Two AAA cells power a toy, and at one end of their bay each cell needs its own terminal, which touches a plus pole in one place and carries a soldered coil spring, 3.4 mm inside, in the other. Measured from the cell's axis, the bay's plastic floor lies 5.15 mm down and is 1.2 thick, with a hole 2.4 by 1.0 mm at the end wall; the slot for the terminal is 0.4 mm thick and 7.95 wide at the floor, from where each side opens by 0.6° of draft, with lips that cover 1.2 mm of each side. The spring presses with about 4 N, the current peaks near 0.25 A, and a wire is soldered on behind the floor. At two to a toy, that makes 400,000 a year.

One shape serves both poles, so there is one die and nothing to mix up at the bench. A dimple 0.7 mm high does both jobs: its 1.9 mm top meets the plus pole, and its 3.3 mm base centres the spring's 3.4 mm bore.

The plate is stamped from 0.3 mm DC01 steel and nickel plated, which solders well and resists corrosion in a battery bay. It is 7.6 mm wide and slides behind the lips. A barb on each edge brings it to 8.1 mm about 3.4 mm above the floor, where the draft has opened the slot to 8.02 mm, so it bites about 0.04 mm into each side. Chamfered upper corners finish the plate 2.8 mm above the cell's axis.

A tail, 2 mm wide, passes through the floor and is bent over behind it at 0.3 mm inside radius. The bend locks the plate against being pulled out, and the flat end gives the wire a place to be soldered away from the cells.

The part in FreeCAD (millimetres):

```python
"""End contact."""

import math

import FreeCAD as App
import Part
from FreeCAD import Vector

THIN = 1.2  # inner mouldings
CELL_D = 10.3
CONTACT_T, CONTACT_W, CONTACT_BACK, CONTACT_TAIL, CONTACT_BARB, DIMPLE = 0.3, 7.6, 2.8, (2, 4.6), 0.25, (1.9, 0.7)
TAIL_R = 0.3


def contact_outline(wide, tail):
    """x points into the bay's floor, from the cells' axis; a barb stands on each edge."""
    floor, w, t = CELL_D / 2, wide / 2, CONTACT_TAIL[0] / 2
    edge = [(floor + tail, t), (floor, t), (floor, w - 0.4), (floor - 0.6, w), (floor - 1.6, w), (floor - 3.2, w + CONTACT_BARB), (floor - 3.6, w + CONTACT_BARB),
            (floor - 3.8, w), (0.8 - CONTACT_BACK, w), (-CONTACT_BACK, w - 0.8)]
    return edge + [(x, -y) for x, y in edge[::-1]]


(d, high), straight, r = DIMPLE, THIN - TAIL_R, TAIL_R + CONTACT_T / 2

points = [Vector(x, y, 0) for x, y in contact_outline(CONTACT_W, straight)]
plate = Part.Face(Part.makePolygon(points + points[:1])).extrude(Vector(0, 0, CONTACT_T))
plate = plate.fuse(Part.makeCone(d / 2 + high, d / 2, high, Vector(0, 0, CONTACT_T)))
plate = plate.cut(Part.makeCone(d / 2 + high, d / 2, high))

# the tail's bend and its upright end
bend_x, bend_z = CELL_D / 2 + straight, CONTACT_T / 2 + r
top = bend_z + CONTACT_TAIL[1] - straight - r * math.pi / 2
inner, outer = TAIL_R, TAIL_R + CONTACT_T


def tail_point(x, z):
    return Vector(bend_x + x, -CONTACT_TAIL[0] / 2, z)


def bend_arc(radius):
    s = radius * math.sqrt(0.5)
    return Part.Arc(tail_point(0, bend_z - radius), tail_point(s, bend_z - s), tail_point(radius, bend_z)).toShape()


profile = Part.Wire([
    bend_arc(outer),
    Part.makeLine(tail_point(outer, bend_z), tail_point(outer, top)),
    Part.makeLine(tail_point(outer, top), tail_point(inner, top)),
    Part.makeLine(tail_point(inner, top), tail_point(inner, bend_z)),
    bend_arc(inner),
    Part.makeLine(tail_point(0, bend_z - inner), tail_point(0, bend_z - outer)),
])
tail = Part.Face(profile).extrude(Vector(0, CONTACT_TAIL[0], 0))

result = plate.fuse(tail).removeSplitter()
Part.show(result)
```
